This is the open lower half of a bench box for 96 pipette tips. The tips hang in a removable deck that rests on its rim. Heights are from the bench, and plan sizes are centred.

- Deck: its flange lies at 19 mm. Below that, a skirt 114.2 × 78.2 mm closes in by 1.5° a side and ends at 8 mm.
- Eight ribs on the skirt grip the walls, at 45 mm either side of centre on the long sides and 27 mm on the short. They measure 115.0 × 79.0 mm across at the flange and must spring each wall by 0.15 mm.
- Lid above the flange: 117.5 × 81.5 mm, corner radius 2.4 mm; the outlines must match.
- Tip points: at 5.3 mm, over 99 × 63 mm; clear them by 2 mm.
- Stacking: accept a panel 100 × 63.5 × 0.6 mm, corner radius 3 mm, sides 30° from vertical.
- Load: 100 N down on the rim.
- See-through; steam at 121 °C.
- 300,000 a year.

Clear polycarbonate stands the steam and shows the tips. At this volume it is injection moulded, parted at the rim and gated in the rear wall.

The neighbours settle the wall. Ribs 115.0 mm across, less 0.15 mm of spring a side, need an opening of 114.7 mm. Inside a 117.5 mm outline that leaves 1.4 mm. The skirt then has 0.25 mm of play a side. The 100 N is slight: spread over some 540 mm² of rim it gives about 0.2 MPa.

Inside and outside share a 1.5° draft, which matches the skirt, keeps the wall even and releases the moulding.

The stacking recess is 0.6 mm deep and 0.25 mm larger a side than the panel. The floor steps up over it, so it stays 1.4 mm thick instead of thinning to 0.8 mm. The raised part lies 2.0 mm above the bench, 3.3 mm below the tip points. Outer bottom edges are rounded by 1 mm and inner ones by 0.5 mm.

CAD program (OpenSCAD, mm):

```openscad
// Base.

$fn = 96;

PLAY = 0.25; // a side, from the deck's skirt to the base
// at the rims; corners outside and inside
BOX_L = 117.5;
BOX_W = 81.5;
BOX_R = 2.4;
ROOM_R = 1.3;
WALL = 1.4;
EDGE_R = 1;
INSIDE_R = 0.5; // inside radius
BASE_H = 19;
BASE_DRAFT = 1.5;
// the lid's panel enters a recess under a base stacked on it
PANEL_L = 100;
PANEL_W = 63.5;
PANEL_R = 3;
PANEL_H = 0.6;
PANEL_DRAFT = 30;
BOX = [BOX_L, BOX_W, BOX_R];
ROOM = [BOX_L - 2 * WALL, BOX_W - 2 * WALL, ROOM_R];
PANEL = [PANEL_L, PANEL_W, PANEL_R];
EPS = 0.01;

function arc(centre, r, from, to, steps = 16) = [
    for (i = [0:steps])
        let (a = from + (to - from) * i / steps)
            centre + r * [cos(a), sin(a)]
];

// Copies at the centres of an outline's four corners.
module at_corners(outline) {
    x = outline[0] / 2 - outline[2];
    y = outline[1] / 2 - outline[2];
    for (sx = [-1, 1], sy = [-1, 1])
        translate([sx * x, sy * y, 0])
            children();
}

// A block with its outline at the rim; it narrows downward to a rounded foot at z = 0.
module drafted(outline, height, foot_r, over = 0) {
    slope = tan(BASE_DRAFT);
    radius = outline[2];
    x = radius - (height - foot_r) * slope - foot_r / cos(BASE_DRAFT);
    hull()
        at_corners(outline)
            rotate_extrude()
                polygon(concat(
                    [[0, 0]],
                    arc([x, foot_r], foot_r, -90, -BASE_DRAFT),
                    [[radius + over * slope, height + over], [0, height + over]]
                ));
}

// A panel block that is grown by so much a side, with its foot and top edges filleted.
module panel(grow) {
    foot = PANEL_R + grow;
    top = foot - PANEL_H * tan(PANEL_DRAFT);
    t = INSIDE_R * tan((90 - PANEL_DRAFT) / 2); // from an edge to the end of its fillet
    side = concat(
        [[foot + t, -EPS]],
        arc([foot + t, INSIDE_R], INSIDE_R, 270, 180 + PANEL_DRAFT),
        arc([top - t, PANEL_H - INSIDE_R], INSIDE_R, PANEL_DRAFT, 90)
    );
    x = PANEL_L / 2 - PANEL_R;
    y = PANEL_W / 2 - PANEL_R;

    at_corners(PANEL)
        rotate_extrude()
            polygon(concat([[0, -EPS]], side, [[0, PANEL_H]]));
    rotate([90, 0, 90])
        linear_extrude(height = 2 * x, center = true)
            panel_section(side, y);
    rotate([90, 0, 0])
        linear_extrude(height = 2 * y, center = true)
            panel_section(side, x);
}

module panel_section(side, half) {
    polygon(concat(
        [for (p = side) [half + p[0], p[1]]],
        [for (i = [len(side) - 1:-1:0]) [-half - side[i][0], side[i][1]]]
    ));
}

difference() {
    union() {
        difference() {
            drafted(BOX, BASE_H, EDGE_R);
            translate([0, 0, WALL])
                drafted(ROOM, BASE_H - WALL, INSIDE_R, over = EPS);
        }
        // the floor steps up over the stacking recess
        translate([0, 0, WALL])
            panel(PLAY + WALL / 2);
    }
    panel(PLAY);
}
```
